A 4 W radio sits in a bay in an aircraft's belly. This removable cover closes the bay and lets the warm air out.

Datum: centre of the seat, on its ledge.
- Seat: 59 mm across, 77.5 mm along, corners of 9 mm radius, walls opening 1.5° outward.
- Belly skin, to be matched flush: 8 to 12 mm above the ledge on the centre line, 5 to 7 mm at the long sides.
- Screw points in the ledge: ±22 mm across, ±30.75 mm along. Each 2.2 mm screw has its head in a cup 4 mm high and 6.5 mm wide, which stands on the ledge. A screwdriver must reach it.
- The radio's fins end 10 mm below the ledge, over a width of 37 mm.
- Loads are only air and handling. Keep it light.
- Outdoors, up to 40 °C; 3,000 a year.

With almost no load and a curved outside to match, the cover is a foam moulding from a two-part mould. It is 0.3 mm smaller than its seat all round, so it drops in without rubbing.

Two slots, each 4.2 x 32 mm, stand 17.7 mm either side of the centre, above the outer fins. Together they open about 260 mm². The inside is hollowed to leave a 3.8 mm wall, which saves weight and gives the air room to reach the slots. The hollow is cross-shaped, because the four corners must stay solid round the screw cups.

At each corner a notch of 8.5 mm radius is cut down to 4 mm above the ledge, level with the cup's rim. The screwdriver then has open access, and no thin foam stands over the screw. Slots, notches and hollow all lie along the mould's draw.

CAD program (CadQuery, mm):

```python
"""Radio cover, in the aircraft's frame: x across, z along toward the nose, -y out of the belly. The centre of the seat, on its ledge, lies at (0, -37, 322.75)."""

import math
import cadquery as cq

ARM_X = 235  # centre plane of each arm, and the seam between body and outer wing
LEAD_Z, LEAD_SWEEP = 276, 11.3  # leading edge at the arm
TRAIL_Z, TRAIL_SWEEP = 100.7, 0.9  # trailing edge at the arm
TRAIL_LAND = 1.5  # half the thickness of the trailing edge
CURL_X = 556  # where the wing's tip starts to curl up
WING_ROOT, WING_TIP = (17, 10.5), (8, 7.3)  # thickness above and below the chord, at x = 90 and at the curl
WING_ROOT_X = 90
REFLEX, REFLEX_XS = 2, (275, 335)  # the outer wing's camber line dips by this ahead of the trailing edge, which holds the nose up; where that fades in
BODY_ROWS = [(61, 70, 0, 0, 1.1), (90, 80, 12, 8, 1.1), (130, 88, 24.5, 19, 1.1), (170, 92, 33, 29, 1.1), (230, 92, 41, 39.5, 1.1), (280, 87, 44, 45, 1.05), (315, 80.5, 43.5, 47.5, 0.95),
             (350, 74.5, 41.5, 48.5, 0.85), (390, 67, 36, 49, 0.72), (415, 60.5, 29.5, 49, 0.63), (435, 55, 23, 47, 0.6), (455, 42, 15, 36, 0.6), (470, 0, 0, 0, 0.6)]
BACK_SHAPE, BELLY_POWER = (2, 0.8), 2.5
BULGE_ROWS = [(61, 0), (72, 7), (90, 19), (124, 35), (160, 44), (190, 47), (205, 45.5), (222, 38), (240, 20), (260, 0)]  # z, depth of the bulge under the battery
BULGE_HALF = 66
TAIL_ROWS = [(0, 60.5), (12.5, 61.4), (25, 64.4), (37, 69.6), (50, 78), (62, 87), (74, 95.7), (87, 101.7), (100, 102.8)]  # x, z of the rounded tail
STRAKE_ROWS = [(0, 330), (74, 327), (80, 318), (83, 312), (88, 307), (95, 304.3), (105, 302)]  # x, z of the leading edge where it runs into the nose
BODY_STATIONS = [0, 7, 14, 21, 28, 35, 41, 46, 50.5, 54.5, 58, 61.5, 65, 68, 71, 74, 77, 80, 83, 86.5, 91, 97, 105, 116, 130, 148, 170, 193, 216, 240]
NOSE_Z = 429
FOAM_DRAFT, COVER_GAP = 2, 0.3
BELLY_EDGE = [(31, 124, 5), (58, 153, 5), (215, 153, 2), (215, 242, 2), (82, 268.5, 3), (80, 306, 4), (95, 321, 2), (95, 450, 2)]
VENT_W = 4.2
RADIO_Y, RADIO_EDGE, RADIO_SCREWS = -37, [(29.5, 284, 9), (29.5, 361.5, 9)], [(22, 292), (22, 353.5)]
RADIO_SLOT_X, RADIO_SLOT_Z, RADIO_NOTCH_R = 17.7, (306.5, 338.5), 8.5
FOAM_WALL = 3.8  # the thick foam is cored out from its hidden side to this wall, to save weight
RADIO_CORE = [(12, 289, 2), (12, 301.5, 2), (24.5, 301.5, 2), (24.5, 344, 2), (12, 344, 2), (12, 356.5, 2)]  # it gives the air room over the radio's fins
ANCHOR_D = 6.5
CUP_H = 4
RADIO_Z = 321.5


def tan(degrees):
    return math.tan(math.radians(degrees))


def along(rows, t):
    """The sizes at t, on smooth curves through the rows that never overshoot them."""
    t = min(max(t, rows[0][0]), rows[-1][0])
    k = max(i for i in range(len(rows) - 1) if rows[i][0] <= t)
    h = rows[k + 1][0] - rows[k][0]
    s, sizes = (t - rows[k][0]) / h, []
    for c in range(1, len(rows[0])):
        before, here, after = ((rows[i + 1][c] - rows[i][c]) / (rows[i + 1][0] - rows[i][0]) for i in (max(k - 1, 0), k, min(k + 1, len(rows) - 2)))
        p, q = (2 * a * here / (a + here) if a * here > 0 else 0 for a in (before, after))
        sizes.append((1 + 2 * s) * (1 - s) ** 2 * rows[k][c] + s * (1 - s) ** 2 * h * p + s * s * (3 - 2 * s) * rows[k + 1][c] + s * s * (s - 1) * h * q)
    return sizes


def steps(first, last, count):
    return [first + (last - first) * k / count for k in range(count + 1)]


def closed(points, *corners):
    """A smooth curve through the points, shut by straight lines over the corners."""
    curve = cq.Edge.makeSpline([cq.Vector(*p) for p in points], parameters=[float(k) for k in range(len(points))])
    ends = [cq.Vector(*p) for p in (points[-1], *corners, points[0])]
    return cq.Wire.assembleEdges([curve, *(cq.Edge.makeLine(a, b) for a, b in zip(ends, ends[1:]))])


def crown(u, power, fullness):
    return (1 - abs(u) ** power) ** fullness if abs(u) < 1 else 0


def naca(c):
    """Thickness of a NACA four-digit aerofoil at the share c of its chord; 1 at its thickest."""
    return max(2.969 * math.sqrt(c) - 1.26 * c - 3.516 * c**2 + 2.843 * c**3 - 1.036 * c**4, 0) if 0 < c < 1 else 0


def lead(x):
    return along(STRAKE_ROWS, abs(x))[0] if abs(x) < STRAKE_ROWS[-1][0] else LEAD_Z - (abs(x) - ARM_X) * tan(LEAD_SWEEP)


def trail(x):
    return along(TAIL_ROWS, abs(x))[0] if abs(x) < TAIL_ROWS[-1][0] else TRAIL_Z - (abs(x) - ARM_X) * tan(TRAIL_SWEEP)


def aerofoil(c, above, below, reflex):
    aft = min(max(c, 0), 1)
    dip = reflex * 15 * aft**5 * (1 - aft)
    return [(t - 0.3 * TRAIL_LAND) * naca(c) + TRAIL_LAND * aft + way * dip for t, way in ((above, -1), (below, 1))]


def wing_sizes(x):
    """Thickness above and below the chord, and reflex."""
    share = max(abs(x) - WING_ROOT_X, -30) / (CURL_X - WING_ROOT_X)
    fade = min(max(abs(x) - REFLEX_XS[0], 0) / (REFLEX_XS[1] - REFLEX_XS[0]), 1)
    return *(a + (b - a) * share for a, b in zip(WING_ROOT, WING_TIP)), REFLEX * fade**2 * (3 - 2 * fade)


def wing_skin(x, z):
    """How far the wing's skin lies above and below its chord."""
    return aerofoil((lead(x) - z) / (lead(x) - trail(x)), *wing_sizes(x))


def body_skin(x, z):
    """The same for the centre body, where back, belly and battery bulge blend into the wing."""
    station = z - (trail(x) - TAIL_ROWS[0][1]) * max(1 - (z - trail(x)) / 110, 0) ** 2
    half, back, belly, vee = along(BODY_ROWS, station)
    u = x / max(half, 0.01)
    above, below = wing_skin(x, z)
    bulge = along(BULGE_ROWS, station)[0] * crown(x / BULGE_HALF, 4.5, 1.6)
    below = (below**4 + (belly * crown(u, BELLY_POWER, vee)) ** 4) ** (1 / 4)
    return (above**4 + (back * crown(u, *BACK_SHAPE)) ** 4) ** (1 / 4), (below**12 + bulge**12) ** (1 / 12)


def nose_edge(x):
    """The z at which the outline passes x."""
    low, high = lead(x), BODY_ROWS[-1][0]
    for _ in range(30):
        middle = (low + high) / 2
        low, high = (middle, high) if along(BODY_ROWS, middle)[0] > abs(x) else (low, middle)
    return low


def round_the_nose(stations):
    """Points from the trailing edge over the top to the leading edge and back, from rows (z, above, below)."""
    return [(above, z) for z, above, _ in stations[:-1]] + [(0, stations[-1][0])] + [(-below, z) for z, _, below in stations[-2::-1]]


def chord_shares(count):
    return [math.sin(math.radians(a)) for a in steps(0, 90, count)]


def body_loft():
    sections = []
    for x in [-x for x in BODY_STATIONS[:0:-1]] + BODY_STATIONS:
        heights = [trail(x) + (lead(x) - trail(x)) * g + (nose_edge(x) - lead(x)) * g**6 for g in chord_shares(34)]
        sections.append(closed([(x, y, z) for y, z in round_the_nose([(z, *body_skin(x, z)) for z in heights])]))
    return cq.Solid.makeLoft(sections)


def lining_loft():
    """What lies within the foam's wall of the belly."""
    ball = [(r * math.cos(a), r * math.sin(a), math.sqrt(FOAM_WALL**2 - r * r)) for r in (share * FOAM_WALL for share in (0, 0.3, 0.6, 0.85)) for a in (math.radians(45 * k) for k in range(8))]
    sections, rear = [], BELLY_EDGE[0][1]
    for x in [-x for x in BODY_STATIONS[:0:-1]] + BODY_STATIONS:
        points = [(x, -min(body_skin(x + dx, z + dz)[1] - dy for dx, dz, dy in ball), z) for z in steps(rear, NOSE_Z, 24)]
        sections.append(closed(points, (x, 15, NOSE_Z), (x, 15, rear)))
    return cq.Solid.makeLoft(sections)


def rod(x, z, start, end, d, draft):
    """A round bar toward -y, of diameter d at its start; it widens by its draft toward its end."""
    length = start - end
    return cq.Solid.makeCone(d / 2, d / 2 + length * tan(draft), length, cq.Vector(x, start, z), cq.Vector(0, -1, 0))


def both(half):
    """The whole of a symmetric outline or pattern."""
    return half + [(-corner[0], *corner[1:]) for corner in half[::-1]]


def slot(x, z0, z1, width):
    return [(x + width / 2, z0, width / 2), (x + width / 2, z1, width / 2), (x - width / 2, z1, width / 2), (x - width / 2, z0, width / 2)]


def outline(corners, level, grow):
    """The rounded polygon through anticlockwise corners (x, z, radius), at the level y."""
    arcs = []
    for before, here, after in zip(corners[-1:] + corners, corners, corners[1:] + corners[:1]):
        corner = cq.Vector(*here[:2])
        a, b = (corner - cq.Vector(*before[:2])).normalized(), (cq.Vector(*after[:2]) - corner).normalized()
        turn = math.copysign(1, a.cross(b).z)
        out_a, out_b = cq.Vector(a.y, -a.x), cq.Vector(b.y, -b.x)
        mitre, radius = (out_a + out_b) * (1 / (1 + out_a.dot(out_b))), max(here[2] + turn * grow, 0.2)
        centre = corner + mitre * (grow - turn * radius)
        points = [centre + way * (turn * radius) for way in (out_a, mitre.normalized(), out_b)]
        arcs.append([cq.Vector(p.x, level, p.y) for p in points])
    edges = []
    for arc, following in zip(arcs, arcs[1:] + arcs[:1]):
        edges.append(cq.Edge.makeThreePointArc(*arc))
        if (arc[-1] - following[0]).Length > 1e-5:
            edges.append(cq.Edge.makeLine(arc[-1], following[0]))
    return cq.Wire.assembleEdges(edges)


def prism(corners, floor, mouth, grow, draft):
    """A pocket or pad that widens by its draft from floor to mouth."""
    return cq.Solid.makeLoft([outline(corners, floor, grow), outline(corners, mouth, grow + abs(mouth - floor) * tan(draft))], True)


cover = cq.Workplane(obj=body_loft()).intersect(cq.Workplane(obj=prism(both(RADIO_EDGE), RADIO_Y, -62, -COVER_GAP, 1.5)))

for x, z in both(RADIO_SCREWS):
    notch_x, notch_z = x + math.copysign(3.2, x), z + math.copysign(3.2, z - RADIO_Z)
    cover = cover.cut(cq.Workplane(obj=rod(notch_x, notch_z, RADIO_Y - CUP_H, -55, 2 * RADIO_NOTCH_R, FOAM_DRAFT)))

radio_hollow = cq.Workplane(obj=prism(both(RADIO_CORE), -50, RADIO_Y + 1, -0.3, 1)).intersect(cq.Workplane(obj=lining_loft()))
cover = cover.cut(radio_hollow)

for side in (1, -1):
    cover = cover.cut(cq.Workplane(obj=prism(slot(side * RADIO_SLOT_X, *RADIO_SLOT_Z, VENT_W), RADIO_Y + 0.5, -55, -0.1, 1)))

for x, z in both(RADIO_SCREWS):
    cover = cover.cut(cq.Workplane(obj=rod(x, z, RADIO_Y + 0.5, RADIO_Y - 25, ANCHOR_D + 0.06, 1)))

result = cover
```
